We need a case for the outlet check valve that stands inside each bellows of a chemical pump, 1,200 a year. It holds the poppet and forms its seat. Liquid enters at the case's tip and leaves into the PTFE body.

Heights count from the body's face, positive into the bellows. The body has an M36 x 1.5 thread, 20 mm deep, in a bore with its floor at -23. The mouth is opened to 37 mm, 3 mm deep, for an O-ring 33.5 x 2. No liquid may stand in the thread.

The poppet has a 45° nose that closes a 20 mm port, a 23 mm neck and, from 17 mm behind the seat, a 29 mm skirt. Its skirt ends 48 mm behind the seat and must meet the body's floor after 6 mm of lift. Put in backwards, it mustn't go home.

The valve's axis is 23 mm from the bellows' bore, and the bellows' head comes no nearer than 63 mm. Outlet pressure reaches 0.5 MPa. Liquids are strong acids, ammonia and peroxide at 10 to 60 °C; metal is barred.

PTFE stands all these liquids. It can't be injection moulded, so the case is turned from rod and its hexagon milled.

A skirt end at 48 mm and a lift of 6 mm put the seat 54 mm from the body's floor, or 31 mm above its face. The seat is a 1 mm chamfer on a 20 mm hole, to match the nose. The chamber is 29.4 mm wide, which guides the skirt with 0.2 mm all round. Its last 11 mm narrow to 28 mm: the neck passes, but a skirt put in first is stopped.

The case screws in until its lip presses on the bore's floor and shuts the thread off from inside. The shoulder stays 0.3 mm clear, so it can't take that pressure away. The O-ring under it shuts off the bellows side.

At the thread relief the wall is 2.2 mm, and the outlet pressure stretches it with 0.5 × 14.7 / 2.2 = 3.3 MPa.

The case is 42 mm across, 2 mm clear of the bellows. A 36 mm hexagon at the tip takes a socket.

The model, in OpenSCAD:

```openscad
// Discharge valve case.

$fn = 96;

BODY_HALF = 41;
PLAY = 0.3;
EDGE = 0.5;
VALVE_FLOOR = 18;
CHAMBER_L = 54;
CHAMBER_D = 29.4;
SEAT_D = 20;
SEAT_CHAMFER = 1;
KEY_D = 28;
KEY_L = 11;
CASE_D = 42;
CASE_END = 6;
CASE_FLATS = 36;
CASE_FLAT_L = 8;
CASE_THREAD = 36;
CASE_THREAD_L = 16;
CASE_RELIEF = [33.8, 3];
THREAD_LEAD = 1;
CASE_MOUTH = VALVE_FLOOR - BODY_HALF;
CASE_FLOOR = CASE_MOUTH + CHAMBER_L;
CASE_L = CASE_FLOOR + CASE_END;
eps = 0.01;
DISCHARGE_BORE = [
    [CHAMBER_D, CASE_MOUTH - eps],
    [CHAMBER_D, CASE_FLOOR - KEY_L],
    [KEY_D, CASE_FLOOR - KEY_L],
    [KEY_D, CASE_FLOOR],
    [SEAT_D + 2 * SEAT_CHAMFER, CASE_FLOOR],
    [SEAT_D, CASE_FLOOR + SEAT_CHAMFER],
    [SEAT_D, CASE_L + 1]
];

// Revolves an outline of [diameter, z] points, closed along the axis.
module turned(points) {
    rotate_extrude()
        polygon([
            [0, points[0][1]],
            for (p = points) [p[0] / 2, p[1]],
            [0, points[len(points) - 1][1]]
        ]);
}

module hexagon(flats, z0, z1) {
    translate([0, 0, z0])
        cylinder(h = z1 - z0, d = flats / cos(30), $fn = 6);
}

// the lip is screwed down on the floor of the body's bore and shuts the thread off; the shoulder stays clear
module case() {
    core = CASE_RELIEF[0];
    relief = CASE_RELIEF[1];
    difference() {
        union() {
            turned([
                [core - 2 * EDGE, CASE_MOUTH],
                [core, CASE_MOUTH + EDGE],
                [core, -CASE_THREAD_L],
                [CASE_THREAD, THREAD_LEAD - CASE_THREAD_L],
                [CASE_THREAD, -relief],
                [core, -relief],
                [core, PLAY],
                [CASE_D, PLAY],
                [CASE_D, CASE_L - CASE_FLAT_L]
            ]);
            hexagon(CASE_FLATS, CASE_L - CASE_FLAT_L - eps, CASE_L);
        }
        turned(DISCHARGE_BORE);
    }
}

case();
```
